Flat plates have to be fixed on top of a drone's payload rails, at any place along them. Datum: the rail's axis.

The rail is a laminate tube, 12.0 mm outside with a 1 mm wall, not to be drilled or dented. The plates are 2 or 3 mm thick, 12 mm wide or more, and lie 8 mm above the axis. Each has two 3.4 mm holes, 10 mm to either side of it. The same M3 x 16 screws, driven from above, should hold the plate and grip the rail.

At full thrust one clamp takes 19 N, acting 45 mm to the side, so 0.85 N m tries to turn it on the rail. Service staff will loosen and shift it often, outdoors. One design for all ten places in the aircraft; 10,000 a year.

Ten thousand pieces with one constant section call for an extrusion, 6063-T6, cut into 14 mm lengths and then reamed, slit and drilled.

The bore is 12.03 mm, so it wraps the thin tube almost all round and does not pinch it at points. An extruded hole can be 0.2 mm out, too much for this fit, so the die leaves it at 11.5 mm and a reamer finishes it before the slit is cut. A 1.5 mm slit opens it on one side only. The screw on that side passes the upper half through a 3.4 mm hole and threads into the jaw below, so tightening it fixes the plate and closes the clamp together. The other screw threads into solid metal and only holds the plate.

With friction of 0.2, holding 0.85 N m takes 850 / (2 x 0.2 x 6) = 350 N of pinch, easy for an M3 screw.

The section is 27 mm wide. Its belly follows the bore with a 2.5 mm wall, and the same thickness remains between bore and screws. The jaw gives 5.5 mm of thread.

The part in build123d (millimetres):

```python
"""Rail clamp. The rail's axis is z, and the plate lies on top, toward +y."""

from math import radians, tan
from build123d import *

DRAFT = 1
M3_HOLE = 3.4
CLAMP_SLIT = 1.5
RAIL_CLAMP_W, RAIL_CLAMP_L, RAIL_CLAMP_TOP, RAIL_CLAMP_JAW, RAIL_CLAMP_SCREW, RAIL_CLAMP_BORE = 27, 14, 8, 5.5, 10, 12.03
UP = (Align.CENTER, Align.CENTER, Align.MIN)
CUT = Mode.SUBTRACT
Y = Vector(0, 1, 0)


def slope(length, angle=DRAFT):
    return length * tan(radians(angle))


def facing(origin, way, x_dir=None):
    """A place whose z axis points that way."""
    return Plane(origin, x_dir=x_dir, z_dir=way).location


def outline(corners, plane=Plane.XY):
    """A sketch through corners (x, y) or (x, y, corner radius)."""
    turn = sum(a[0] * b[1] - b[0] * a[1] for a, b in zip(corners, corners[1:] + corners[:1]))
    with BuildSketch(plane) as sketch:
        Polygon(*[c[:2] for c in (corners if turn > 0 else corners[::-1])], align=None)
        for x, y, radius in (c for c in corners if len(c) == 3):
            fillet(sketch.vertices().sort_by_distance((x, y, 0))[0], radius)
    return sketch.sketch


def oblong(x0, x1, y0, y1, plane=Plane.XY):
    return outline([(x0, y0), (x1, y0), (x1, y1), (x0, y1)], plane)


def boss(start, way, d, length, draft=0, mode=Mode.ADD):
    """A round feature that narrows by its draft, or widens by a negative one."""
    with Locations(facing(start, way)):
        if draft:
            Cone(d / 2, d / 2 - slope(length, draft), length, align=UP, mode=mode)
        else:
            Cylinder(d / 2, length, align=UP, mode=mode)


def bore(start, way, d, length, draft=0):
    boss(start, way, d, length, draft, CUT)


def rail_clamp_section(hole=RAIL_CLAMP_BORE):
    half = RAIL_CLAMP_W / 2
    with BuildSketch() as section:
        add(outline([(-half, RAIL_CLAMP_TOP, 1), (-half, -RAIL_CLAMP_JAW, 1), (-7, -RAIL_CLAMP_JAW, 1), (-3.5, -8.5, 3), (3.5, -8.5, 3), (7, -RAIL_CLAMP_JAW, 1), (half, -RAIL_CLAMP_JAW, 1), (half, RAIL_CLAMP_TOP, 1)]))
        Circle(hole / 2, mode=CUT)
    return section.sketch


with BuildPart() as clamp:
    extrude(rail_clamp_section(), RAIL_CLAMP_L / 2, both=True)
    extrude(oblong(0, RAIL_CLAMP_W, 0, CLAMP_SLIT), RAIL_CLAMP_L, both=True, mode=CUT)
    for s in (-1, 1):
        bore((s * RAIL_CLAMP_SCREW, RAIL_CLAMP_TOP, 0), -Y, 3, RAIL_CLAMP_TOP + RAIL_CLAMP_JAW)
    bore((RAIL_CLAMP_SCREW, RAIL_CLAMP_TOP, 0), -Y, M3_HOLE, RAIL_CLAMP_TOP - CLAMP_SLIT)

result = clamp.part
```
